Each beveling machine runs along the plate on two rollers, and each roller needs an axle: 3,000 a year.

- The roller has two PTFE-lined bushes of 8 mm bore, each 12 mm long, at the ends of its 67.3 mm length.
- A steel bracket carries the axle in two ears, each 4 mm thick with an 8 mm hole. The ears measure 76.5 mm over their outer faces.
- The axle goes in from outside one ear, through the roller, after the bracket has been bolted on.
- It must not turn or creep out, and nothing may stand beyond the ears.
- Load: 500 N on the roller, with knocks.
- Surroundings: steel chips and dust, no lubrication.

The axle can hold itself if only one end is a press fit. It is 7.96 mm in diameter over most of its length, so it passes freely through the first ear, both bushes and the second ear. The last 4 mm widen over a short taper to 8.03 mm and press into the ear where it enters. That needs no circlip, and both ends finish flush at 76.5 mm.

Bending is mild, because the bushes sit close to the ears. 250 N at each end, about 8.6 mm from the middle of the ear, gives 2.2 Nm, or 43 MPa. Wear matters more, so I take case-hardening steel 16MnCr5, turned from bar, hardened and ground: a hard, smooth skin for the bushes over a tough core for the knocks.

A chamfer of 0.3 mm leads the thin end in; the one on the thick end only breaks its outer edge. The press land needs a lead of its own: a square step there, 0.035 mm high, can shave the ear's hole and loosen the fit. So the first 0.5 mm of the land is a ground taper from 7.96 to 8.03 mm. Between the taper and the outer chamfer, 3.2 mm of the land grips at full diameter.

The model, in CadQuery:

```python
"""Roller axle."""

import cadquery as cq

FORK_L = 76.5
FORK_T = 4
AXLE_D = 8
AXLE_PLAY = 0.04
AXLE_PRESS = 0.03
PRESS_LEAD = 0.5  # ground taper at the start of the press land

result = (
    cq.Workplane("XY", origin=(0, 0, -FORK_L / 2))
    .circle((AXLE_D - AXLE_PLAY) / 2)
    .extrude(FORK_L - FORK_T)
    .faces(">Z")
    .workplane()
    .circle((AXLE_D - AXLE_PLAY) / 2)
    .workplane(offset=PRESS_LEAD)
    .circle((AXLE_D + AXLE_PRESS) / 2)
    .loft(ruled=True)
    .faces(">Z")
    .workplane()
    .circle((AXLE_D + AXLE_PRESS) / 2)
    .extrude(FORK_T - PRESS_LEAD)
    .faces("<Z or >Z")
    .edges()
    .chamfer(0.3)
)
```
